When a child holds a toy's legs, this disc must let the driving gear slip at about 85 N mm; otherwise it turns a 3 mm square shaft at 57 rpm. Taking the gear's face as datum, a spring presses the nylon gear on it with 12 N, and the gear's face will be given the counterpart of whatever form is chosen here; the gear is centred only by its skirt, 13.8 mm inside and 2.2 deep, which runs on this part. The gearbox's ABS wall, from 3.0 to 4.6 mm, has a 6.6 mm bore that carries the shaft through this part, and a crank stops it at 4.9 mm. It runs with a little grease, and 100,000 are needed a year.

Acetal slides well on nylon and ABS, and this piece is clutch, gear seat and bearing at once, so I mould it in acetal.

Six grooves with 45° flanks, 0.8 mm deep, lie between 3.4 and 5.8 mm radius. Their sides are parallel, so the turning gear climbs on their outer ends, at 5.8 mm. With 12 N and friction of about 0.1 in grease they slip at 12 x 5.8 x 1.22 = 85 N mm. Dry, at 0.2, they would hold until 12 x 5.8 x 1.5 = 104 N mm, a fifth too much, so the grooves must be greased. Plain friction faces would give only about 5.5 N mm from the same spring.

The rim is 13.6 mm across and centres the gear's skirt with 0.1 mm of play all round, so the gear turns on a round rim and not on the square shaft's corners. Behind it a 6.4 mm journal runs in the gearbox wall and ends on the crank, which takes the spring's thrust. A shoulder stops 0.2 mm short of the wall.

The square bore is 3.1 mm, with a wider mouth to find the shaft. A flat on the rim, 0.5 mm deep, keeps the gate's mark away from the skirt.

The part in FreeCAD (millimetres):

```python
"""Clutch. It slides on the square shaft, and the spring holds it against the left crank."""

import math
import FreeCAD as App
import Part
from FreeCAD import Vector

LEG_WHEEL_X = 15.2
SQUARE = 3
JOURNAL = 6.4
CRANK_X = 23.1


def brick(x0, x1, y0, y1, z0, z1):
    return Part.makeBox(x1 - x0, y1 - y0, z1 - z0, Vector(x0, y0, z0))


def turned(profile):
    """A solid of revolution about an upright axis, from (radius, z) corners."""
    points = [Vector(r, 0, z) for r, z in profile]
    face = Part.Face(Part.makePolygon(points + points[:1]))
    return face.revolve(Vector(0, 0, 0), Vector(0, 0, 1), 360)


def clutch_teeth(z, play=0.0, inner=3.4, outer=5.8, height=0.8):
    """Six ridges with flanks of 45 degrees, which jump when what they drive is held."""
    corners = [(-height - 0.3 - play, -0.1), (height + 0.3 + play, -0.1), (0.2 + play, height), (-0.2 - play, height)]
    points = [Vector(inner - play, y, z + h) for y, h in corners]
    ridge = Part.Face(Part.makePolygon(points + points[:1])).extrude(Vector(outer - inner + 2 * play, 0, 0))
    return [ridge.rotated(Vector(0, 0, 0), Vector(0, 0, 1), 60 * k) for k in range(6)]


CLUTCH_R, LEG_WHEEL_T = 6.8, 3


def square_bore(play, z0, z1):
    half = (SQUARE + play) / 2
    return brick(-half, half, -half, half, z0, z1)


def square_mouth(z, way):
    """The lead-in of a square bore that runs on up (way 1) or down (-1) from z."""
    half, depth = SQUARE / 2 + 0.3, 0.9
    wires = []
    for h, level in [(half, z), (half - depth * math.tan(math.radians(25)), z + way * depth)]:
        wires.append(Part.makePolygon([Vector(x, y, level) for x, y in [(-h, -h), (h, -h), (h, h), (-h, h), (-h, -h)]]))
    return Part.makeLoft(wires, True, True)


end, r = CRANK_X - LEG_WHEEL_X - LEG_WHEEL_T, JOURNAL / 2
part = turned([(0, 0), (CLUTCH_R, 0), (CLUTCH_R, 2.3), (4.2, 2.3), (4.2, 2.8), (r, 2.8), (r, end - 0.3), (r - 0.3, end), (0, end)])
for tool in [*clutch_teeth(0, 0.03), square_bore(0.1, -1, end + 1), square_mouth(0, 1)]:
    part = part.cut(tool)
part = part.cut(brick(-4, 4, CLUTCH_R - 0.5, CLUTCH_R + 1, -1, end))  # a flat that keeps the gate's mark off the leg gear's skirt

result = part.removeSplitter()
Part.show(result)
```
